A welding robot stands on a welded box pedestal, and this part closes the box's rear and helps carry an overturning moment of 4,300 N m; 2,000 are needed a year. It stands on the foot plate, meets the top plate 482 mm higher, and fits between side walls 460 mm apart. The front wall is about 450 mm away. Measured from the foot plate and the centre line, seen from behind the robot looking forward with left positive, it carries a cable hood 228 mm wide on two M6 screws (±130, 125 up), an air regulator on two M6 screws (-116 and -204, 440 up) and two M6 earth screws (-40 and -70, 450 up). Five lines, the thickest 24 mm, enter side by side around 370 mm up, and the supply lines leave again under the hood to a floor duct.

The wall needs strength in its plane, two cable ways and six threads, so a flat laser-cut plate of S235 does it all, and S235 welds easily to its neighbours.

I take 7.94 mm plate. An M6 thread then gets nearly eight turns, so no nuts are needed inside the box. If the front and rear walls took the whole moment, each would carry 4,300 / 0.45 = 9.6 kN. The weakest section is beside the lower opening, through the hood's two threads: (460 - 178 - 12) × 7.94 = 2,140 mm², or about 4.5 MPa.

The lower opening is 178 × 116 mm with 15 mm corners. It starts 18 mm above the foot plate, which leaves a continuous strip for the weld. The supply lines bend down over its lower edge, which has no lining, and a sharp laser cut would chafe through their jackets: the opening's edges are rounded to 1 mm on both faces, before the plate is welded in. The upper one is a round-ended slot of 130 × 70 mm, wide enough for the five lines side by side and easy to line with a rubber edge.

The plate is tapped before welding and coated with the finished pedestal. All six threads are plugged for painting, and a 15 mm circle round each earth screw is masked, because paint there would break the earth connection.

The part in CadQuery (millimetres):

```python
"""Rear wall. x points forward and y to the left from the pedestal's centre; z = 0 is the top of the pedestal, so the foot plate's upper face is at z = -500."""

import cadquery as cq

FLOOR_TO_BASE = 535
WALL_PLATE = 7.94

PEDESTAL = 476
FOOT_TOP = -500
TOP_FACED = 18  # what is left of the top plate when it is faced after welding
WALL_HEIGHT = -FOOT_TOP - TOP_FACED
END_WALL_X = PEDESTAL / 2 - 8  # outer face; the side walls stand past it for the weld
width, height = 228, 180  # of the rear duct hood
HOOD_BOLTS = [(s * (width / 2 + 16), height - 20 - FLOOR_TO_BASE) for s in (-1, 1)]
REGULATOR_AT = (-328, -160, -90)
REGULATOR_BOLTS = [(REGULATOR_AT[1] + y, -60) for y in (-44, 44)]
EARTH_END_BOLTS = [(-70, -50), (-40, -50)]
BOLT_SIZE = 6
CABLE_SLOT_AT, CABLE_SLOT = (42, -130), (130, 70)  # in the rear wall
CABLE_EDGE = 1  # radius on the edges of the cable way under the hood, which has no lining

# cable way under the hood
cable_way = (
    cq.Workplane("YZ", origin=(-END_WALL_X, 0, FOOT_TOP + height / 2 - 14))
    .rect(width - 50, height - 64)
    .extrude(WALL_PLATE)
    .edges("|X")
    .fillet(15)
)

wall = (
    cq.Workplane("YZ", origin=(-END_WALL_X, 0, 0))
    .pushPoints([(0, FOOT_TOP + WALL_HEIGHT / 2)])
    .rect(PEDESTAL - 2 * WALL_PLATE, WALL_HEIGHT)
    .extrude(WALL_PLATE)
    .cut(cable_way)
    .pushPoints([CABLE_SLOT_AT])
    .slot2D(*CABLE_SLOT)
    .cutBlind(WALL_PLATE)
)

wall = (
    wall.edges(
        cq.selectors.BoxSelector(
            (-END_WALL_X - 1, -width / 2, FOOT_TOP + 1),
            (-END_WALL_X + WALL_PLATE + 1, width / 2, FOOT_TOP + height),
        )
    )
    .edges("not |X")
    .fillet(CABLE_EDGE)  # before welding
)

# tapped right through the plate
holes = (
    cq.Workplane("YZ", origin=(-END_WALL_X, 0, 0))
    .pushPoints(HOOD_BOLTS + REGULATOR_BOLTS + EARTH_END_BOLTS)
    .circle(BOLT_SIZE / 2)
    .extrude(WALL_PLATE)
)

result = wall.cut(holes)
```
